Part of a drone's protective cage: the member that arches from the bumper ring up to the crown, beside a lidar that must see past it.

- Datum: the craft's axis, and the ring's upper face as height 0. The member lies in one radial plane.
- Lower end: a socket of 3.1 mm bore, 10 mm deep, leaning inward 30 degrees from upright. Its floor is at radius 226.1, height 9.5. A set screw enters from outside the cage, 4 mm from the floor.
- Upper end: a hub of 16.5 mm radius with a radial groove 3.3 mm wide, whose floor is at height 181.5. At radius 9 a blind hole, 3.3 mm wide, rises from the groove to height 193.8; the corner between them is cut back at 45 degrees from radius 13.5. The groove's floor is a separate plate that unscrews from the hub.
- Keep out of the lidar's space: radius 50 up to height 125.
- A 65 N knock may land anywhere, and the member must spring back.
- 400 a year, each replaceable without glue.

The socket and groove both suit a 3 mm round wire, which also hides little from the lidar. Over a free length of about 270 mm, a 65 N knock gives up to 2.6 N m with rigid ends, when it lands a third of the way along, and more with real ones. I estimate 2.9 N m, still to be tested. On a modulus of 2.65 mm³ that is 1,090 MPa, so only hardened spring steel will do. At 48 HRC it springs back from 3.8 N m.

The wire is bent soft and hardened afterwards, because the hook turns on a centre-line radius of only 4.5 mm. The hook stands up in the hub's blind hole and takes the pull, so the hub needs no clamp strong enough to hold a smooth wire.

From the hub the wire slopes down and turns through one wide arc of 250 mm radius into the socket's 30 degree line, well outside the lidar's space.

A flat 3.5 mm long, 0.3 mm deep and 4 mm from the lower tip faces outward for the set screw. It also stops the wire turning. Both tips are chamfered.

The part in CadQuery (millimetres):

```python
"""Side upper rib. x is the radius from the craft's axis; z counts from the floor under the craft, 200 mm below the ring's upper face."""

from math import cos, radians, sin, tan
import cadquery as cq

RING_OD, RING_ID, RING_T, RING_TOP = 480, 450, 3, 200
STATION_R = (RING_OD + RING_ID) / 4
RIB_D = 3
RIB_BEND = 15
TIGHT_BEND = 4.5
LEAD_IN = 0.3
MAIN_SLANT = 30
SIDE_LEAN = -MAIN_SLANT
SIDE_CROWN, SIDE_ARC = 180, 250
SIDE_TOP_Z = 383
RIB_TOP_BEND = 20
SIDE_HOOK = (9, 393.5)
SLEEVE_L = 21
SOCKET_L = 10
FLAT_AT, FLAT_L, FLAT_X = 4, 3.5, 1.2  # from the wire's tip, and from its axis; the flats face out of the cage


def toward(point, slant, length):
    """From (radius, height), so far along a line that leans outward from upright by slant."""
    return point[0] + length * sin(radians(slant)), point[1] + length * cos(radians(slant))


STATION = (STATION_R, RING_TOP - RING_T / 2)
SIDE_OVER = toward(STATION, SIDE_LEAN, RING_T / 2 / cos(radians(SIDE_LEAN)))
RIB_END = SLEEVE_L - SOCKET_L
SIDE_UPPER = [SIDE_HOOK, (SIDE_HOOK[0], SIDE_TOP_Z), (RIB_TOP_BEND, SIDE_TOP_Z), toward(STATION, SIDE_LEAN, SIDE_CROWN), toward(SIDE_OVER, SIDE_LEAN, RIB_END)], [TIGHT_BEND, RIB_BEND, SIDE_ARC]


def centre_line(corners, radii):
    """The wire's centre line, with a bend of its own radius at each inner corner."""
    points = [cq.Vector(r, z, 0) for r, z in corners]
    line = cq.Workplane("XZ").moveTo(*corners[0])
    for before, corner, after, radius in zip(points, points[1:], points[2:], radii):
        back, ahead = (before - corner).normalized(), (after - corner).normalized()
        setback = radius / tan(back.getAngle(ahead) / 2)
        start, end = corner + back * setback, corner + ahead * setback
        line = line.lineTo(start.x, start.y).tangentArcPoint((end.x, end.y), relative=False)
    return line.lineTo(*corners[-1]).wire().val()


def rib(corners, radii):
    """A bent wire with a flat near its last tip."""
    (first_r, first_z), (last_r, last_z) = corners[0], corners[-1]
    rod = (
        cq.Workplane("XY", origin=(first_r, 0, first_z))
        .circle(RIB_D / 2)
        .sweep(centre_line(corners, radii))
        .faces("%PLANE")
        .edges()
        .chamfer(LEAD_IN)
    )
    # z into the wire and x out of the cage
    lean = radians(SIDE_LEAN)
    last = cq.Plane(origin=(last_r, 0, last_z), xDir=(cos(lean), 0, -sin(lean)), normal=(sin(lean), 0, cos(lean)))
    flat = (
        cq.Workplane(last)
        .workplane(offset=FLAT_AT)
        .center(FLAT_X, 0)
        .box(RIB_D, RIB_D, FLAT_L, centered=(False, True, True))
    )
    return rod.cut(flat)


result = rib(*SIDE_UPPER)
```
